- Back wall of a robot's mist cabinet; stiffens its frame. 200 a year.
- Datum: robot's centre on the floor; x right, z up, mm.
- Frame: posts with M4 threads at x=±211, z=455, 740, 1035; roof rails with M5 threads at (±140,1109).
- Around it: side skins with inner faces x=±221, roof underside z=1119 with outer corners rounded to 57 mm inside, floor underside z=430.
- Door leaf: 340 × 300, centred at (0,850). Hinges take M4 screws at x=-185, z=738, 762, 938, 962.
- Emergency stop for a 22 mm hole, at about (0,1060); takes hard palm strokes.
- Already on the tank when the panel goes on from behind: a drain tap at (0,464), 21 across, with a handle 32 wide reaching 20 above its axis; a capped filler at x=100, 56 wide, from z=494 to 583.
- Wiped with disinfectant.

The panel is flat but for two angles on its inside, so it is laser-cut from 2 mm aluminium sheet and powder coated. Screwed to both posts and both roof rails, the sheet also braces the frame against racking. It ends 0.3 mm from the side skins and the roof, and its upper corners follow theirs.

The door's opening is 344 × 304 mm, a gap of 2 mm round the leaf, with rounded corners. The stop's 22.5 mm hole lies in the band above it, midway between the two M5 screws, which are 280 mm apart, and there the sheet alone is too weak for a hard stroke. Taken as 250 N, a stroke pushes the 117 mm band in by 5 mm if the rails clamp it and by 21 mm if it only rests on them, at 140 to 280 MPa against a yield of about 190 MPa. Two angles of aluminium 6063-T6, 20 × 20 × 2 mm and 400 mm long, are therefore riveted across its inside: one above the stop, at z=1077 to 1097, and one below it, at z=1017 to 1037. Either alone would keep the bending under 2 mm. Even over the 402 mm between the posts its moment would be 250 × 402 / 4, or about 25,000 N mm, which on a section modulus of 200 mm³ makes 125 MPa, against a yield of about 170 MPa. Their standing legs are turned away from the stop, clear of its nut. Sheet and angles are coated first, then joined by six closed-end 3.2 mm aluminium rivets an angle, which let no disinfectant through.

The tap and filler stay on the tank, so the openings must pass over them. The tap gets a 25 mm hole with a slot above it, 38 mm wide, for the handle. The filler gets a slot of 60 × 94 mm, which clears its cap by 2 mm a side. Its corners have a radius of 4 mm, since 8 mm would leave only 0.7 mm where they pass the cap's rounded rim. Outline and openings are broken by 0.3 mm before coating, since hands reach through them.

The model, in FreeCAD, has the two angles in one with the sheet:

```python
"""Rear panel, drawn lying flat: x as in the brief (right, seen from the front), y for the brief's z, and z forward from the outer face. Its edges are drawn square."""

import FreeCAD as App
import Part
from FreeCAD import Vector

BOTH = (1, -1)
CLEAR = {3: 3.4, 4: 4.5, 5: 5.5, 6: 6.6, 8: 9}  # ISO 273 clearance holes
SWITCH_HOLE = 22.5
MODULE_W = 448
MODULE_TOP = 1122
MODULE_R = 60
SHELL_T = 3
FLOOR_Z = 430
FLOOR_T = 5
FLOOR_TOP = FLOOR_Z + FLOOR_T
PROFILE = 20
POST_X = 211
REAR_SCREW_ZS = (455, 740, 1035)
PANEL_T = 2
ROOF_RAIL_X = 140
ROOF_RAIL_Z = MODULE_TOP - SHELL_T - PROFILE / 2
DOOR = (340, 300)
DOOR_Z = 850
HINGE_ZS = (750, 950)
HINGE_X = -DOOR[0] / 2 - 1
MODULE_STOP_AT = (0, 1060)
ANGLE_W = 20
ANGLE_T = 2
ANGLE_L = 400
ANGLES = [(1027, -1), (1087, 1)]  # the middle of each one's riveted leg, and the side of its standing leg, away from the stop
RIVET_XS = range(-190, 191, 76)
MAT_T = 2
DRIP_T = 1.7
TANK = (380, 390, 240)
TANK_Z = FLOOR_TOP + MAT_T + DRIP_T
TANK_TOP = TANK_Z + TANK[2]
GASKET_GAP = 2
LID_Z = TANK_TOP + GASKET_GAP
TRAY = (154, 268, 98)
TAP_Z = 464
FULL_Z = LID_Z - TRAY[2] - 5  # the height of the filler's mouth, under its cap
FILLER_AT = (100, 314)
FILLER_DEPTH = 76


def circles(d, spots, depth=PANEL_T):
    return [Part.makeCylinder(d / 2, depth, Vector(x, y, 0)) for x, y in spots]


def upright_edges(shape):
    return [e for e in shape.Edges if e.BoundBox.ZLength > PANEL_T / 2]


def oblong(width, height, radius, middle=(0, 0)):
    corner = Vector(middle[0] - width / 2, middle[1] - height / 2, 0)
    box = Part.makeBox(width, height, PANEL_T, corner)
    return box.makeFillet(radius, upright_edges(box))


def arch(inset, bottom):
    """The module's outline seen from the front, as thick as the panel."""
    x, top, radius = MODULE_W / 2 - inset, MODULE_TOP - inset, MODULE_R - inset
    box = Part.makeBox(2 * x, top - bottom, PANEL_T, Vector(-x, bottom, 0))
    top_corners = [e for e in upright_edges(box) if e.CenterOfMass.y > (bottom + top) / 2]
    return box.makeFillet(radius, top_corners)


def end_plate(bottom, screw_zs):
    holes = circles(CLEAR[4], [(side * POST_X, z) for side in BOTH for z in screw_zs])
    holes += circles(CLEAR[5], [(side * ROOF_RAIL_X, ROOF_RAIL_Z) for side in BOTH])
    return arch(SHELL_T + 0.3, bottom).cut(holes)


def hinge_screws(side):
    return [(HINGE_X + side * 14, z + k * 12) for z in HINGE_ZS for k in BOTH]


panel = end_plate(FLOOR_Z + 0.5, REAR_SCREW_ZS)
panel = panel.cut(oblong(DOOR[0] + 4, DOOR[1] + 4, 14, (0, DOOR_Z)))
panel = panel.cut(circles(CLEAR[4], hinge_screws(-1)))
panel = panel.cut(circles(SWITCH_HOLE, [MODULE_STOP_AT]))
panel = panel.cut(circles(25, [(0, TAP_Z)]))
panel = panel.cut(oblong(38, 18, 4, (0, TAP_Z + 14)))  # passes over the tap's handle
panel = panel.cut(oblong(60, FILLER_DEPTH + 18, 4, (FILLER_AT[0], FULL_Z - FILLER_DEPTH / 2 - 1)))  # and over the filler

legs = []
for z, side in ANGLES:  # riveted on, drawn in one with the sheet
    legs.append(Part.makeBox(ANGLE_L, ANGLE_W, ANGLE_T, Vector(-ANGLE_L / 2, z - ANGLE_W / 2, PANEL_T)))
    standing = z + side * (ANGLE_W - ANGLE_T) / 2
    legs.append(Part.makeBox(ANGLE_L, ANGLE_T, ANGLE_W, Vector(-ANGLE_L / 2, standing - ANGLE_T / 2, PANEL_T)))
panel = panel.multiFuse(legs).removeSplitter()

rivets = circles(CLEAR[3], [(x, z) for x in RIVET_XS for z, _ in ANGLES], PANEL_T + ANGLE_T)  # for 3.2 rivets, after coating
panel = panel.cut(rivets)

result = panel
Part.show(result)
```
